When our toy dog rears, its two hind feet must grip a smooth floor. I need the gripping front part of the sole: 200,000 a year, the same piece for both feet.

The foot is an ABS shell, 48 mm long and 34 mm wide, with three rounded toes and a crease up to 1.5 mm deep between them. From its centre, the sole's front runs 24 mm forward. The foot's underside is flat and ends 2 mm above the floor. It is open, with a rim 1.6 mm thick and cross ribs, 0.9 mm thick, at 13 and 2 mm ahead and 8 mm behind. From 8 mm behind the centre a hard heel piece, also 2 mm thick, takes over; the dog slides on that when it shuffles.

A hand on the dog's back puts about 27 N on each foot. Floors are dry and indoors. The edge shouldn't catch or peel.

Grip on a smooth floor asks for rubber, and a flat pad of even thickness can be cut from sheet with a steel-rule die, which costs far less than a rubber mould.

The sheet is 2 mm thick, so the pad lies level with the heel piece and the foot stands flat. It follows the toes' outline, creases included, but stays 0.6 mm inside the foot's edge (about 0.5 mm beside the creases), so it doesn't stick out past the foot. Its edge still hangs 2 mm below the foot, where a shoe or carpet can reach it, and only the glue on the rim, 1 mm wide, holds it there. Pull at the toes of the first glued feet before the run. It ends 0.05 mm short of the line where the heel begins. A steel-rule die holds only about ±0.3 mm in rubber, so that gap alone can't keep the two pieces from pushing each other off. The heel piece starts 0.05 mm behind the line. Glue it on first, in a jig, since nothing on the foot locates it, and lay the pad's straight edge against it. The pad then sits 0.1 mm further back than drawn and has 0.5 mm of the last rib, which both pieces share. The error goes to the tips of the toes, where the pad ends 0.4 to 1 mm inside the foot's edge (0.6 + 0.1 ± 0.3) and the glue on the rim is 0.6 to 1.2 mm wide. Include the shortest pads when you pull at the toes.

The pad is bonded to the rim and to the ribs. Those are 10 to 11 mm apart, close enough for 2 mm of rubber to stay flat under 27 N. The outline is the same left and right of its middle line, so one die serves both feet.

The part in build123d (millimetres):

```python
"""Sole pad. It grips while the dog is up on its hind feet."""

from functools import cache
from math import cos, exp, hypot, pi, sin
from build123d import *

CEMENT = 0.05  # from the pad's straight edge to the line where the heel begins
PAD_T = 2
HEEL_X = 8
FOOT_ROWS = [(0, -24.2, 24.2, 17.1, -0.05, 2.3), (6, -24, 24, 16.9, -0.05, 2.3), (13, -22.6, 23.3, 16.1, -0.05, 2.3), (19, -16, 21, 12.8, 0, 2.3), (20, -6, 8, 4, 0, 2)]
TOE_DEPTH = 1.5
FOOT_TOES = (8, 22, 2.4)


def blend(rows, t):
    """The row at t (0 to 1) on the smooth curve that the rows guide: a clamped cubic B-spline."""
    n = len(rows)
    knots = [0] * 3 + [k / (n - 3) for k in range(n - 2)] + [1] * 3
    k = max(min(int(t * (n - 3)), n - 4), 0)
    near = [list(row) for row in rows[k:k + 4]]
    for level in (1, 2, 3):
        for j in range(3, level - 1, -1):
            a = (t - knots[k + j]) / (knots[k + j + 4 - level] - knots[k + j])
            near[j] = [p + (q - p) * a for p, q in zip(near[j - 1], near[j])]
    return near[3]


def form(rows, warp=None):
    """A skin round Z as a point for each (t, angle). Rows: z, front x, back x, half width, egg (wider at the back), fullness (2 is an ellipse)."""
    row = cache(lambda t: blend(rows, t))

    def point(t, angle):
        z, x0, x1, half, egg, n = row(t)
        c, s = cos(angle), sin(angle)
        out = (abs(c) ** n + abs(s) ** n) ** (-1 / n)
        p = Vector((x0 + x1) / 2 + (x1 - x0) / 2 * c * out, half * s * out * (1 + egg * c * out), z)
        return warp(p) if warp else p
    return point


def grown(point, t, angle, grow):
    """The point that lies grow outside the skin."""
    if not grow:
        return point(t, angle)
    normal = (point(t, angle + 0.02) - point(t, angle - 0.02)).cross(point(t + 0.004, angle) - point(t - 0.004, angle))
    return point(t, angle) + normal.normalized() * grow


def ease(v, v0, v1):
    """0 up to v0, 1 from v1, and smooth between."""
    s = min(max((v - v0) / (v1 - v0), 0), 1)
    return s * s * (3 - 2 * s)


def frontal(x):
    """The front view at x: sketch in (y, z); its normal points back, +X."""
    return Plane.YZ.offset(x)


def toes(p, front, spread, reach, swell, crease=0.4):
    """Three round toes, with a crease between them."""
    off = abs(p.Y) - spread
    dip = TOE_DEPTH * exp((crease - hypot(off, crease)) / (swell if off > 0 else 1.8)) * (1 - ease(p.X, front + reach / 2, front + reach))
    return p + Vector(dip, 0, -0.5 * dip * ease(p.Z, 6, 15))


def sole():
    edge = [toes(grown(form(FOOT_ROWS), 0.06, 2 * pi * k / 96, -0.6), FOOT_ROWS[0][1], *FOOT_TOES) for k in range(96)]
    return Face(Wire([Edge.make_spline([Vector(p.X, p.Y) for p in edge], periodic=True)]))


with BuildPart() as pad:
    with BuildSketch():
        add(sole())
        split(bisect_by=frontal(HEEL_X - CEMENT), keep=Keep.BOTTOM)
    extrude(amount=PAD_T)

result = pad.part
```
